- Job: ties the two plates of a claw finger together and keeps them parallel. Each finger has two such ties.
- Plates: 5 mm aluminium, inner faces 15.8 mm apart, with 4.5 mm holes in line. At the ties they are at least 14 mm wide.
- Fastening room: low screw heads are allowed on the outer faces only.
- A plate of the opposite finger runs within 0.2 mm of one inner face, so the spacing must hold.
- Load: 190 N at the finger's tip, which may fall on one plate alone.
- Sea water, sand and stones.
- 80 a year.

The spacing matters most, because the other finger passes with only 0.2 mm to spare. A solid post with faced ends sets it directly: 15.8 mm long, turned from 6061 bar and parted off.

An M4 thread runs right through, so one button screw from each side clamps its plate against the post. Two 12 mm screws go 7 mm deep each and leave 1.8 mm between their tips.

The outside is 8 mm. Round the plate's 4.5 mm hole that leaves 34 mm² of contact. A clamping force of 3 kN presses it with 87 MPa, well below the alloy's yield. Friction at these faces then shares the tip's load between both plates.

The post is hard anodised against sand, and being of aluminium like the plates it forms no couple with them.

CAD program (CadQuery, mm):

```python
"""Finger post."""

import cadquery as cq

FINGER_POST = [(4, 0), (8, 0), (8, 15.8), (4, 15.8)]


def half_section(profile):
    """What a turned piece is revolved from."""
    return cq.Workplane("XZ").polyline([(d / 2, z) for d, z in profile]).close()


profile = FINGER_POST

piece = half_section(profile).revolve(360, (0, 0, 0), (0, 1, 0))

result = piece
```
